- Job: hold one corner of a foam service hatch in the back of an imitation tree trunk that stands outdoors.
- Datum: the axis of the upright steel mast inside the trunk, 76.1 mm in diameter, at the hatch's mid-height.
- The hatch's four M6 screws sit 70 mm to either side of the mast's axis, 215 mm above and below the datum.
- The hatch bears on a plane 3 mm behind the mast's axis, with pads 50 mm square.
- Each screw is 20 mm long and uses 15 mm before it reaches this part.
- A 25 m/s gust sucks at the hatch with about 20 N a corner.
- Fitters open the hatch for service, so the screw goes in and out many times.
- 80 a year.

The screw stands 32 mm out from the side of the mast, so a short flat bar reaches it. I cut it from S235 plate by laser, 44 × 30 × 6 mm, and weld its square end to the mast.

Strength hardly matters: 20 N × 32 mm over a section of 180 mm³ is under 4 MPa. The thread sets the thickness. 5 mm of screw is left for the bar, and 6 mm of plate takes all of it, five turns of M6. A tapped hole also spares the fitter a loose nut inside the trunk.

Centred on the mast's axis, the 6 mm plate puts its back face on the hatch's bearing plane. The hole's centre lies 12 mm from the outer end, whose corners are rounded to 6 mm. The bar is galvanised with the frame, with the thread masked.

The model, in build123d:

```python
"""Hatch bar. The origin is the middle of the welded end, on the front face: 38.05 mm to the side of the mast's axis and 3 mm before it,
level with the screw. x runs out from the mast, y along it, z back toward the hatch."""

from build123d import *

MAST_D = 76.1
HATCH_BAR_L, HATCH_BAR_W, HATCH_BAR_T, HATCH_SCREW = 44, 30, 6, (70, 215)
HATCH_BAR_HOLES = [(HATCH_SCREW[0] - MAST_D / 2, 0)]

with BuildPart() as bar:
    with BuildSketch() as outline:
        Rectangle(HATCH_BAR_L, HATCH_BAR_W, align=(Align.MIN, Align.CENTER))
        fillet(outline.vertices().group_by(Axis.X)[-1], 6)
        with Locations(*HATCH_BAR_HOLES):
            Circle(6 / 2, mode=Mode.SUBTRACT)  # M6
    extrude(amount=HATCH_BAR_T)

result = bar.part
```
